Design the lower half of the housing for a small radio receiver in a model aircraft. The board is 26 x 42 x 1.2 mm, with its corners rounded to 1.5 mm. Taking the middle of its front edge as datum, it has 2.4 mm holes 8.5 mm left at 15.5 mm and 8.5 mm right at 37 mm. A plug header 15.2 mm wide is centred 5.5 mm from the front, and its pins stand 1.8 mm out below the board. Users push plugs down on it with about 10 N. A lid closes from above, meeting this half level with the board's top, and two 2.2 mm screws come through it and reach 4.4 mm below the board. The flat underside sticks to a shelf 42 mm wide. 12,000 are needed a year.

The push on the header decides the inside. Two slim posts stand under the board at 5.5 mm from the front, one on each side of the header, so the plug force goes through them to the floor, and the board, which spans 20.6 mm between them, bends by less than 0.1 mm. A third post holds up the rear left corner, opposite the rear screw.

Two pillars of about 4.5 mm rise to the board at its holes and take the screws, so the same screws hold lid, board and case. Their pilots run right through the floor, which leaves the core pins supported and no thick lump of plastic.

It is moulded in ABS, which takes tapping screws and holds on tape. Walls are 1.2 mm, with 0.3 mm round the board and 3.5 mm below it, which clears the pins by 1.7 mm. The rim is the parting line and the walls have 1 degree of draft.

CAD program (FreeCAD, mm):

```python
"""Receiver case."""

import math

import FreeCAD as App
import Part
from FreeCAD import Vector

RADIO_BOARD = (26, 42, 1.2)
RADIO_SCREWS = ((-8.5, 15.5), (8.5, 37))
CASE_WALL = 1.2
CASE_PLAY = 0.3
CASE_BELOW = 3.5
HEADER_Y = 5.5


def cone(start, end, r0, r1):
    start, end = Vector(*start), Vector(*end)
    return Part.makeCone(r0, r1, (end - start).Length, start, end - start)


CASE = (RADIO_BOARD[0] + 2 * (CASE_PLAY + CASE_WALL), RADIO_BOARD[1] + 2 * (CASE_PLAY + CASE_WALL))


def rounded_rectangle(inset, radius, z):
    """The case's outline, moved inwards by inset, at height z."""
    x = CASE[0] / 2 - inset - radius
    y = CASE[1] / 2 - inset - radius
    middle = RADIO_BOARD[1] / 2
    corners = ((x, middle + y, 0), (-x, middle + y, 90), (-x, middle - y, 180), (x, middle - y, 270))
    arcs = [Part.makeCircle(radius, Vector(cx, cy, z), Vector(0, 0, 1), a, a + 90) for cx, cy, a in corners]
    edges = []
    for arc, following in zip(arcs, arcs[1:] + arcs[:1]):
        side = Part.makeLine(arc.valueAt(arc.LastParameter), following.valueAt(following.FirstParameter))
        edges += [arc, side]
    return Part.Wire(edges)


def case_half(way, depth):
    """A shallow box whose rim lies level with the board's top."""
    solids = []
    for wall in (0, CASE_WALL):
        height = depth + CASE_WALL - wall
        end = RADIO_BOARD[2] + way * height
        taper = height * math.tan(math.radians(1))
        solid = Part.makeLoft([
            rounded_rectangle(wall, 2.8 - wall, RADIO_BOARD[2]),
            rounded_rectangle(wall + taper, 2.8 - wall - taper, end),
        ], True, True)
        edges = [e for e in solid.Edges if all(abs(v.Z - end) < 1e-4 for v in e.Vertexes)]
        solids.append(solid.makeFillet(CASE_WALL + 0.4 - wall, edges))
    outside, inside = solids
    return outside.cut(inside)


box, floor = case_half(-1, RADIO_BOARD[2] + CASE_BELOW), -CASE_BELOW - 0.1
bosses = [cone((x, y, floor), (x, y, 0), 2.3, 2.2) for x, y in RADIO_SCREWS]
posts = [cone((x, y, floor), (x, y, 0), 0.9, 0.8) for x, y in ((-10.3, HEADER_Y), (10.3, HEADER_Y), (-10.3, RADIO_BOARD[1] - 2.7))]  # posts under the board
holes = [cone((x, y, floor - CASE_WALL), (x, y, 0), 0.8, 0.88) for x, y in RADIO_SCREWS]
case = box.fuse(bosses + posts).cut(holes).removeSplitter()

result = case
Part.show(result)
```
